This plate ties the robot's column to its base and carries the electronics, indoors. Datum: underside, robot centre, front −y, mm.

Below: posts for M8 bolts at (±88, −85 and 45). Above: 19 mm square steel tubes at (±55, −75 and 25), each bringing 350 N up or down.

M3 patterns: computers 70x112 at (±158, −55); drivers 120x60 at (±100, −155); modules 40x66 at (±135, 68); boards 160x60 at (0, 116), with two more mid-length, and 74x50 at (0, 44); fan 50x50 at (0, −25), 56 open; speaker (±15, −132).

Cable trunks pass at (±92, −10), each through a snap bush for a 40 mm hole in 3 mm sheet. A 55 mm square scanner lifts out at (0, −175).

The skirt, 3 thick on 1.8 pads, leans inward 11° and is held 28 up, at (±246, −35) and (0, 187).

100 a year.

Everything here stands on one level, so I make it one sheet, laser-cut from 3.04 mm S235, which also welds to the tubes. The worst bending is between a rear tube and its post, 39 mm apart: 350 x 39 = 13,650 N mm over some 60 mm of plate is 148 MPa, under two thirds of yield.

Three millimetres also hold six turns of an M3 thread, so all 40 fixings for the units are tapped straight into the plate and need no nuts. An 8 mm hole under each tube vents it during welding.

For the skirt, three tabs 16 mm wide are bent up a little past square, so that they lie flat against its leaning wall; each has a tapped M3 hole. The trunks get 40 mm holes, the fan 56, and the scanner a 60 mm square hatch. The outline, about 453 x 397 mm, follows the skirt's shape 22 mm inside its surface.

The part in CadQuery (millimetres):

```python
"""Foot plate."""

import math
import cadquery as cq

BODY = ((164, 253, -257, 195, -58, 2.65, 2.1), (186, 251, -254, 192, -57, 2.65, 2.1), (240, 241, -243, 182, -52, 2.65, 2.1),
        (300, 225, -224, 169, -44, 2.65, 2.1), (370, 199, -202, 152, -36, 2.7, 2.1), (450, 166, -179, 131, -36, 2.7, 2.1),
        (510, 148, -162, 113, -36, 2.75, 2.1), (580, 133, -146, 97, -36, 2.8, 2.1), (660, 120, -138, 86, -35, 2.8, 2.1),
        (760, 115, -137, 82, -32, 2.85, 2.1), (860, 121, -138, 86, -20, 3, 2.1), (960, 132, -146, 97, -3, 3.1, 2.2),
        (1000, 137, -150, 102, 0, 3.1, 2.2), (1050, 144, -156, 108, 0, 3.1, 2.2), (1140, 156, -161, 119, 0, 2.9, 2.3),
        (1195, 158, -147, 117, 0, 2.7, 2.3), (1230, 153, -118, 108, 0, 2.5, 2.3), (1252, 141, -88, 97, 0, 2.3, 2.3),
        (1267, 118, -66, 85, 0, 2.1, 2.2), (1279, 84, -48, 71, 0, 2, 2.1), (1290, 57, -32, 56, 0, 2, 2), (1304, 32, -16, 36, 0, 2, 2))
FORMED_WALL = 3.0
STEEL = 3.04
FOOT_Z = 186
POSTS = [(x, y) for x in (-88, 88) for y in (-85, 45)]
TUBES = [(x, y) for x in (-55, 55) for y in (-75, 25)]
LIDAR_Y = -175
LIDAR_HATCH = 60
DRIVER_AT, CONVERTER_AT, DRIVER_EARS = (-100, -155), (100, -155), (120, 60)
TAB_W = 16
PAD_T = 2
PAD_SQUEEZE = 0.2
COMPUTER_AT, COMPUTER_EARS, IO_MODULE_AT, AMPLIFIER_AT, UNIT_EARS, FAN_AT, FAN_HOLES = (158, -55), (70, 112), (-135, 68), (135, 68), (40, 66), (0, -25), 50
POWER_BOARD = (170, 70)
POWER_BOARD_AT = (0, 116)
BOARD_EDGE = 5
GUARD_BOARD, GUARD_BOARD_AT = (84, 60), (0, 44)
TRUNK_AT = (92, -10)
TRUNK_D = 40
TRUNKS = [(s * TRUNK_AT[0], TRUNK_AT[1]) for s in (1, -1)]
SPEAKER_SCREWS = 30
SPEAKER_HEEL = 54
LOW_SPEAKER_Y = -176
UP = cq.Vector(0, 0, 1)
BOTH = (1, -1)
CLEAR = {2: 2.4, 2.5: 2.9, 3: 3.4, 4: 4.5, 5: 5.5, 6: 6.6, 8: 9}  # clearance holes


def grid(width, length, at=(0, 0)):
    return [(at[0] + i * width / 2, at[1] + j * length / 2) for i in BOTH for j in BOTH]


def fine_rows(rows, count=600):
    """Rows at even steps, on curves that pass through the given ones and never overshoot them."""
    steps = [math.hypot(b[0] - a[0], max(abs(v - u) for u, v in zip(a[1:4], b[1:4]))) for a, b in zip(rows, rows[1:])]
    rates = [[(v - u) / h for u, v in zip(a, b)] for a, b, h in zip(rows, rows[1:], steps)]
    slopes = [rates[0], *([2 * p * q / (p + q) if p * q > 0 else 0 for p, q in zip(a, b)] for a, b in zip(rates, rates[1:])), rates[-1]]
    out = []
    for i in range(count):
        s, k = i * sum(steps) / (count - 1), 0
        while k < len(steps) - 1 and s > steps[k]:
            s, k = s - steps[k], k + 1
        t, h = s / steps[k], steps[k]
        out.append(tuple((1 + 2 * t) * (1 - t) ** 2 * a + t * (1 - t) ** 2 * h * p + t * t * (3 - 2 * t) * b + t * t * (t - 1) * h * q
                         for a, b, p, q in zip(rows[k], rows[k + 1], slopes[k], slopes[k + 1])))
    return out


SKIN = fine_rows(BODY)


def row_at(z):
    k = next(i for i in range(1, len(SKIN)) if SKIN[i][0] >= z)
    a, b = SKIN[k - 1], SKIN[k]
    return tuple(u + (v - u) * (z - a[0]) / (b[0] - a[0]) for u, v in zip(a, b))


def rim_point(row, turn):
    """The point of a section in the direction turn (radians; 0 is the back, a quarter turn the right side)."""
    z, half, front, back, widest, n_front, n_back = row
    across, along = -math.sin(turn), math.cos(turn)
    n, reach = (n_back, back - widest) if along > 0 else (n_front, widest - front)
    size = (abs(across) ** n + abs(along) ** n) ** (-1 / n)
    return cq.Vector(half * across * size, widest + reach * along * size, z)


def skin_point(z, turn, depth=0.0):
    """The point at height z that lies depth under the skin, and the outward normal there."""
    at = z
    for _ in range(6 if depth else 1):
        point = rim_point(row_at(at), turn)
        along = rim_point(row_at(at), turn + 0.01) - rim_point(row_at(at), turn - 0.01)
        normal = along.cross(rim_point(row_at(at + 0.5), turn) - rim_point(row_at(at - 0.5), turn)).normalized()
        at = z + depth * normal.z
    point = point - normal * depth
    return cq.Vector(point.x, point.y, z), normal


def spot(z, y):
    """Point and normal of the skin at height z and a given y (on the left side)."""
    low, high = math.pi, math.tau
    for _ in range(20):
        middle = (low + high) / 2
        point, normal = skin_point(z, middle)
        low, high = (middle, high) if point.y < y else (low, middle)
    return point, normal


def board_holes(size, at=(0, 0)):
    """At the corners; the long power board has two more in the middle."""
    corners = grid(size[0] - 2 * BOARD_EDGE, size[1] - 2 * BOARD_EDGE, at)
    return corners + [(at[0], y) for _, y in corners[:2] if size == POWER_BOARD]


def shell_tab(point, normal):
    """An arm with a bent tab, tapped for the shell screw at that point of the skin."""
    t = STEEL
    seat = point - normal * (FORMED_WALL + PAD_T - PAD_SQUEEZE) - UP * FOOT_Z
    out = cq.Vector(normal.x, normal.y, 0).normalized()
    angle = math.pi / 2 + math.asin(normal.z)
    straight = (seat.z - 2 * t * (1 - math.cos(angle))) / math.sin(angle)
    start = cq.Vector(seat.x, seat.y, 0) - out * (2 * t * math.sin(angle) + straight * math.cos(angle))

    def bend(radius, a):
        return radius * math.sin(a), 2 * t - radius * math.cos(a)

    arm = (
        cq.Workplane(cq.Plane(start, out, out.cross(UP)))
        .moveTo(-75, 0)
        .lineTo(0, 0)
        .threePointArc(bend(2 * t, angle / 2), bend(2 * t, angle))
        .lineTo(*bend(t, angle))
        .threePointArc(bend(t, angle / 2), (0, t))
        .lineTo(-75, t)
        .close()
        .extrude(TAB_W / 2, both=True)
    )
    tab = (
        cq.Workplane(cq.Plane(seat, out * math.cos(angle) + UP * math.sin(angle), normal * -1))
        .moveTo(-straight, -TAB_W / 2)
        .lineTo(0, -TAB_W / 2)
        .threePointArc((TAB_W / 2, 0), (0, TAB_W / 2))
        .lineTo(-straight, TAB_W / 2)
        .close()
        .moveTo(0, 0)
        .circle(3 / 2)
        .extrude(t)
    )
    return arm.union(tab)


def units():
    """The cased units on the foot plate, which the raised skirt lays open: name, place and holes."""
    return [*(("Computer", (s * COMPUTER_AT[0], COMPUTER_AT[1]), COMPUTER_EARS) for s in BOTH), ("Wheel driver", DRIVER_AT, DRIVER_EARS), ("Converter", CONVERTER_AT, DRIVER_EARS),
            ("Signal module", IO_MODULE_AT, UNIT_EARS), ("Amplifier", AMPLIFIER_AT, UNIT_EARS)]


def speaker_foot_screws():
    return [(s * SPEAKER_SCREWS / 2, LOW_SPEAKER_Y + SPEAKER_HEEL - 10) for s in BOTH]


screws = [*(p for _, at, ears in units() for p in grid(*ears, at)), *speaker_foot_screws(), *board_holes(POWER_BOARD, POWER_BOARD_AT),
          *board_holes(GUARD_BOARD, GUARD_BOARD_AT), *grid(FAN_HOLES, FAN_HOLES, FAN_AT)]

# the outline lies 22 inside the skin
rim = [skin_point(200, (k + 0.5) * math.tau / 32, 22)[0] for k in range(32)]
plate = (
    cq.Workplane("XY")
    .spline([(p.x, p.y) for p in rim], periodic=True, parameters=list(range(33)), makeWire=True)
    .extrude(STEEL)
)

side_tab = shell_tab(*spot(214, -35))
back_tab = shell_tab(*skin_point(214, 0))
tabs = cq.Workplane("XY").add(side_tab).add(side_tab.mirror("YZ")).add(back_tab)

# the lidar is unscrewed and lifted out through this
hatch = (
    cq.Workplane("XY", origin=(0, LIDAR_Y, 0))
    .rect(LIDAR_HATCH, LIDAR_HATCH)
    .extrude(STEEL)
    .edges("|Z")
    .fillet(4)
)

result = (
    plate.union(tabs)
    .cut(hatch)
    .pushPoints(POSTS)
    .circle(CLEAR[8] / 2)
    .pushPoints(TUBES)
    .circle(8 / 2)  # vents for welding
    .pushPoints(TRUNKS)
    .circle(TRUNK_D / 2)
    .pushPoints([FAN_AT])
    .circle(56 / 2)
    .pushPoints(screws)
    .circle(3 / 2)
    .cutBlind(STEEL)
)
```
